We need 160 knee joints a year for a drone's landing gear. Each joins a level top tube to a leg that runs down and outward, 16.5 degrees from vertical; both are 20 mm across. From the point where their axes meet, the top tube ends 22 mm away and the leg 20 mm away. A clamp on the top tube begins at 85 mm, and another fitting on the leg at 64 mm. On a hard landing the leg pushes the knee up with 100 N and inward with 154 N. The tubes are plain, must not be drilled, and have to come apart for repair, outdoors in all weathers.

An angle of 106.5 degrees between two clamped tubes is awkward to machine but free to print, so the knee is sintered in PA12 powder.

It is a 26 mm round bar, bent at the knee and bored from both ends to 20.25 mm. That leaves a wall of nearly 2.9 mm. The sockets use the room there is: 54 mm deep on the top tube and 38 mm on the leg, with their mouths 9 and 6 mm short of the neighbours. Deep sockets keep the side forces on the nylon low.

Between the tubes' ends the knee stays solid. The worst bending there is at the leg's end. The two pushes add up to 119 N across the leg, and 119 N × 20 mm = 2.4 N m, only about 1.4 MPa on the full round section. An 8 mm web fills the inside of the bend. Each socket is slit on the outside of the bend, away from the web, and closed by two M3 screws in heat-set inserts.

The model, in OpenSCAD:

```openscad
// Elbow.

$fn = 96;
eps = 0.01;

CLEAR_3 = 3.4;
INSERT_D = 4;
SLIT = 2;
GEAR_D = 20;
SOCKET_D = 26;
SOCKET_PLAY = 0.25;
KNEE_X = 215;
LEG_LEAN = 16.5;
LEG_START = 20;
TOP_TUBE_L = 386;
LUG_W = 13;
LUG_R = 4;
LUG_OUT = 4.5;

// Directions in the XZ plane
DOWN_LEG = [sin(LEG_LEAN), -cos(LEG_LEAN)];
OFF_LEG = [cos(LEG_LEAN), sin(LEG_LEAN)];
ELBOW_TOP = 76;
ELBOW_LEG = 58;
TOP_DEPTH = ELBOW_TOP - KNEE_X + TOP_TUBE_L / 2;
LEG_DEPTH = ELBOW_LEG - LEG_START;
TOP_LUGS = [6, 30];  // screws' distances from the mouth
LEG_LUGS = [6, 22];

BEND_R = 18;
BEND_ANGLE = 90 - LEG_LEAN;
BEND_L = BEND_R * tan(BEND_ANGLE / 2);  // from the corner to the end of the bend
WEB_R = 66;
WEB_T = 8;

// Socket frames: the mouth at the origin, opening along +z, the slit on +x
module at_top() {
    translate([-ELBOW_TOP, 0, 0]) rotate([0, -90, 0]) children();
}

module at_leg() {
    rotate([180, -LEG_LEAN, 0]) translate([0, 0, ELBOW_LEG]) children();
}

module at_lugs(lugs, d = GEAR_D) {
    for (z = lugs) translate([d / 2 + LUG_OUT, 0, -z]) children();
}

module lug() {
    rotate([90, 0, 0]) linear_extrude(LUG_W, center = true) {
        circle(LUG_R);
        translate([-LUG_OUT - 3, -LUG_R]) square([LUG_OUT + 3, 2 * LUG_R]);
    }
}

// Bore, slit, and holes for the screws and heat-set inserts
module socket_cut(depth, lugs, d = GEAR_D) {
    r = (d + SOCKET_PLAY) / 2;
    translate([0, 0, -depth]) cylinder(h = depth + eps, r = r);
    translate([0, 0, -0.6]) cylinder(h = 0.6 + eps, r1 = r, r2 = r + 0.6 + eps);
    translate([0, -SLIT / 2, -depth]) cube([d + 4, SLIT, depth + eps]);
    at_lugs(lugs, d) rotate([90, 0, 0]) {
        cylinder(h = LUG_W + 2 * eps, d = CLEAR_3, center = true);
        cylinder(h = LUG_W / 2 + eps, d = INSERT_D);
    }
}

module straight(length) {
    translate([0, 0, -length]) cylinder(h = length, d = SOCKET_D);
}

module tube() {
    at_top() straight(ELBOW_TOP - BEND_L + eps);
    at_leg() straight(ELBOW_LEG - BEND_L + eps);
    translate([-BEND_L, 0, -BEND_R])
        rotate([90, -LEG_LEAN, 0])
            rotate_extrude(angle = BEND_ANGLE, $fn = 192)
                translate([BEND_R, 0]) circle(d = SOCKET_D, $fn = 96);
}

// the web in the crook
module web() {
    a = [-ELBOW_TOP + 14, -11];
    b = DOWN_LEG * (ELBOW_LEG - 2) - OFF_LEG * 11;
    chord = b - a;
    half = norm(chord) / 2;
    across = [-chord[1], chord[0]] / norm(chord);
    centre = (a + b) / 2 - across * sqrt(WEB_R * WEB_R - half * half);
    from = atan2(b[1] - centre[1], b[0] - centre[0]);
    to = atan2(a[1] - centre[1], a[0] - centre[0]);
    steps = 48;
    arc = [for (i = [0 : steps])
        let (t = from + (to - from) * i / steps)
        centre + WEB_R * [cos(t), sin(t)]];
    rotate([90, 0, 0]) linear_extrude(WEB_T, center = true)
        polygon(concat([[-6, -6]], arc));
}

difference() {
    union() {
        tube();
        web();
        at_top() at_lugs(TOP_LUGS) lug();
        at_leg() at_lugs(LEG_LUGS) lug();
    }
    at_top() socket_cut(TOP_DEPTH, TOP_LUGS);
    at_leg() socket_cut(LEG_DEPTH, LEG_LUGS);
}
```
